- Front bumper of a toy crash car. It is the part that hits the wall, and it passes the blow to a slide that releases the panels.
- Datum: ground under the middle of the front axle; x across, y back, z up, in mm.
- Slide: two bosses at (±10, -56) with their faces down at z 25.9, for 2.2 tapping screws. Its tongue has its front face at y -52.9, from z 9.8 up, x ±13.5.
- Slide and bumper move 4 back. A straight hit brings 700 N, and corner hits occur.
- Chassis: front edge at y -47.1, x ±29, z 9.5 to 14.5.
- Fixed nose above: foremost point y -63; lower edge rises from z 29.4 at y -72 to 32.4 at y -18.
- Tyres: 42 across, axle at z 21, outer face at x 46.5, steering 22 degrees.
- A black mesh insert shows through air intakes.
- 100,000 a year, indoor use.

The lip must touch first and still lead the nose after 4 mm of travel, so it stands at y -68, about 5 mm ahead. A wall alone would fold under 700 N. A flat web therefore runs from the lip straight to the tongue, about 14.8 by 2.2 mm at its end: 700 / (14.8 × 2.2) = 22 MPa, which ABS carries.

Thinner webs at the corners end 4.2 mm ahead of the chassis. In a straight hit the tongue lands first; in a corner hit the bumper tilts and the web meets the chassis too.

The rest is a 1.5 mm moulded wall, open above and below and pulled forward. Two 1.7 mm tabs lie under the slide's bosses and are screwed from below. The upper edge follows the nose with a 1 mm gap. Round the tyres the arch has a radius of 26.8 mm, because the bumper comes 4 mm closer in a crash.

CAD program (build123d, mm):

```python
"""Bumper."""

import math
from build123d import *

WALL = 1.5
DRAFT, LEAST_DRAFT = 1, 0.6
RIB_DRAFT = 0.5
SCREW_CLEAR = 2.5
BEYOND_NOSE = -72
NOSE_EDGE = [(BEYOND_NOSE, 29.4), (-18, 32.4)]  # y, z of the nose's lower edge
BUMPER = {12: [(0, -62.4), (13, -61.5), (24, -58.8), (34, -53.6), (41, -46.5), (44.6, -37), (46, -26), (46.4, -18)],
          18: [(0, -61.8), (13, -60.9), (24, -58.2), (33.6, -53), (40.4, -46), (44.2, -37), (45.8, -26), (46.3, -18)],
          25: [(0, -62.2), (13, -61.3), (24, -58.6), (33.6, -54), (40.4, -46.6), (44.2, -37), (45.9, -26), (46.4, -18)],
          33: [(0, -63), (13, -62.2), (24, -59.4), (34, -54.7), (40.8, -47.4), (44.6, -37), (46.3, -26), (46.8, -18)]}
LIP = [(0, -68), (13, -66.9), (26, -63.2), (37, -56.8), (43.6, -48.4), (46.6, -38), (47.7, -26), (48.1, -17)]
LIP_EDGE = [(9.9, -1), (10.5, -0.3), (11.7, 0), (13, -0.4), (13.7, -1.2)]  # z, set-back
BUMPER_END, BUMPER_GAP, BUMPER_ARCH = -25.5, 1, (0, 21.5, 26.8)
BUMPER_DIMPLE, BUMPER_DIMPLE_Z = [(41, -46), (42.9, -39.6), (46, -39.6), (46, -46)], (17.4, 21)
CENTRE_INTAKE = [(12.6, 23.4, 0.6), (14.6, 14.9, 0.6)]
SIDE_INTAKE = [(15.6, 23.4, 0.5), (33, 23.4, 3), (40, 14.9, 0.4), (18.6, 14.9, 0.8)]
BUMPER_SCREW = (10, -56, 25.9)  # x, y, z of the joint face
RAM_X, CORNER_WEB = 7.5, (18, 44, 10.1, 11.5)  # webs behind the lip: to the slide's tongue, and to the chassis at the end of the stroke
TAB_T = 1.7
STROKE = 4
TONGUE_Y = -51
CHASSIS = [(29, TONGUE_Y + STROKE - 0.13, 3), (36, -36, 4), (36, -28.6, 1.5), (20.4, -22.4, 2), (30.6, 0, 4), (20.4, 22.4, 2), (33, 28, 3), (43.2, 28, 0.6), (46, 104, 2), (32.5, 105, 2), (32.5, 147, 2)]


def flipped(points):
    return [(-p[0], *p[1:]) for p in points]


def both(half):
    """A run or outline that goes on to the right side."""
    return flipped([p for p in half[::-1] if p[0]]) + list(half)


def sides(*points):
    return [q for p in points for q in (p, (-p[0], *p[1:]))]


def pair(shape):
    return [shape, shape.mirror(Plane.YZ)]


def box_points(x0, x1, y0, y1, r=0):
    return [(x0, y0, r), (x1, y0, r), (x1, y1, r), (x0, y1, r)]


def corners(points, by):
    """Each corner of the outline grown by so much: place, radius, and the ways in and out."""
    spots = [Vector(p[0], p[1]) for p in points]
    hand = math.copysign(1, sum(a.cross(b).Z for a, b in zip(spots, spots[1:] + spots[:1])))
    for k, p in enumerate(points):
        into, out = (spots[k] - spots[k - 1]).normalized(), (spots[(k + 1) % len(spots)] - spots[k]).normalized()
        radius = p[2] if len(p) > 2 else 0
        yield (spots[k] + (into + out).cross(Vector(0, 0, hand)) * (by / (1 + into.dot(out))),
               radius and max(radius + by * math.copysign(1, hand * into.cross(out).Z), 0.2), into, out)


def outline(points, by=0.0):
    """A closed wire through corners (x, y) or (x, y, radius), or through runs of points."""
    if isinstance(points[0], list):
        spots = [c[0] for c in corners([p for run in points for p in run[:-1]], by)]
        spots, edges = spots + spots[:1], []
        for run in points:
            edges.append(Edge.make_spline(spots[:len(run)]) if len(run) > 2 else Edge.make_line(*spots[:2]))
            spots = spots[len(run) - 1:]
        return Wire(edges)
    ends = []
    for spot, radius, into, out in corners(points, by):
        half = math.radians(into.get_angle(out)) / 2
        ends.append((spot - into * radius * math.tan(half), spot + (out - into).normalized() * radius * (1 / math.cos(half) - 1), spot + out * radius * math.tan(half)) if radius else (spot,))
    edges = []
    for here, there in zip(ends, ends[1:] + ends[:1]):
        edges += [Edge.make_three_point_arc(*here)] if len(here) > 1 else []
        edges.append(Edge.make_line(here[-1], there[0]))
    return Wire(edges)


def closed(*runs):
    """Runs joined by straight lines."""
    out = []
    for run, after in zip(runs, runs[1:] + runs[:1]):
        out += [list(run)] * (len(run) > 1) + [[run[-1], after[0]]] * (run[-1] != after[0])
    return out


def taper(height, draft=DRAFT):
    return abs(height) * math.tan(math.radians(draft))


def slab(points, root, tip, by=0.0, draft=DRAFT, at=Plane.XY):
    """An outline extruded from its root, narrowing toward its tip."""
    if not draft:
        return Solid.extrude(at.offset(root) * Face(outline(points, by)), at.z_dir * (tip - root))
    return Solid.make_loft([at.offset(root) * outline(points, by), at.offset(tip) * outline(points, by - taper(tip - root, draft))], ruled=True)


def post(spot, d, root, tip, draft=DRAFT, at=Plane.XY):
    """A round boss or core pin, d across at its tip."""
    base = Plane(at.from_local_coords((spot[0], spot[1], root)), at.x_dir, at.z_dir * math.copysign(1, tip - root))
    return Solid.make_cone(d / 2 + taper(tip - root, draft), d / 2, abs(tip - root), base) if draft else Solid.make_cylinder(d / 2, abs(tip - root), base)


def pin(spot, d, root, tip, at=Plane.XY):
    return post(spot, d, root, tip, 0, at)


def across(points, x0=-60, x1=60):
    """A side view (y, z) drawn out across the car."""
    return slab(points, x0, x1, draft=0, at=Plane.YZ)


ALONG = Plane((0, 0, 0), (1, 0, 0), (0, -1, 0))  # a front view (x, z); its heights are -y


def common(first, *others):
    for other in others:
        first = Part(first.intersect(other).solids())
    return first


def arch(y, z, radius):
    return pin((0, 0), 2 * radius, -60, 60, Plane((0, y, z), (0, 0, -1), (1, 0, 0)))


def bumper_body(by):
    return Solid.make_loft([Plane.XY.offset(z) * outline(closed(both(run)), by) for z, run in BUMPER.items()])


def lip_body(edge):
    """The lip thickens toward the back, for draft."""
    middle = LIP_EDGE[len(LIP_EDGE) // 2][0]
    top = max(abs(z - middle) for z, _ in edge)
    return Solid.make_loft([outline(closed(both(LIP)), by).moved(Pos(0, LIP[0][1], z) * Rot(0.7 * (z - middle) / top, 0, 0) * Pos(0, -LIP[0][1], 0)) for z, by in edge])


def bumper_bore(spot):
    return pin(spot, SCREW_CLEAR, spot[2] - TAB_T - 1, 80)


side_cored = True

(y0, z0), (y1, z1) = NOSE_EDGE
with BuildPart() as bumper:
    add([bumper_body(0), lip_body(LIP_EDGE)])
    add(bumper_body(-WALL), mode=Mode.SUBTRACT)
    add(lip_body([(LIP_EDGE[0][0] + 1.1, -1.8), (LIP_EDGE[-1][0] - 1.1, -1.8)]), mode=Mode.SUBTRACT)
    add(slab(closed(both(BUMPER[min(BUMPER)])), 5, LIP_EDGE[2][0], -WALL - 0.4, 0), mode=Mode.SUBTRACT)
    add([slab(box_points(x - 2.8, x + 2.8, z - TAB_T - 0.07, z + 0.07), 61, -TONGUE_Y + 2.05, draft=LEAST_DRAFT, at=ALONG) for x, _, z in sides(BUMPER_SCREW)])
    add(common(slab(box_points(-RAM_X, RAM_X, LIP_EDGE[0][0] + 0.7, LIP_EDGE[-1][0] - 0.7), 67, -TONGUE_Y + 1.9, draft=RIB_DRAFT, at=ALONG), slab(closed(both(LIP)), 5, 15, -1.4, 0)))
    add(pair(common(slab(box_points(*CORNER_WEB), 66, STROKE - CHASSIS[0][1] + 0.2, draft=RIB_DRAFT, at=ALONG), slab(closed(both(LIP)), 5, 15, -1.2, 0))))
    add(across([(y0, 5), (BUMPER_END, 5), (BUMPER_END, z0 + (z1 - z0) * (BUMPER_END - y0) / (y1 - y0) - BUMPER_GAP), (y0, z0 - BUMPER_GAP)]), mode=Mode.INTERSECT)
    add([arch(*BUMPER_ARCH), *pair(slab(BUMPER_DIMPLE, *BUMPER_DIMPLE_Z, draft=0))], mode=Mode.SUBTRACT)
    add([slab(points, 66, 36, 0.2, 0.6, ALONG) for points in (both(CENTRE_INTAKE), SIDE_INTAKE, flipped(SIDE_INTAKE))], mode=Mode.SUBTRACT)
    if side_cored:
        add([bumper_bore(spot) for spot in sides(BUMPER_SCREW)], mode=Mode.SUBTRACT)

result = bumper.part
```
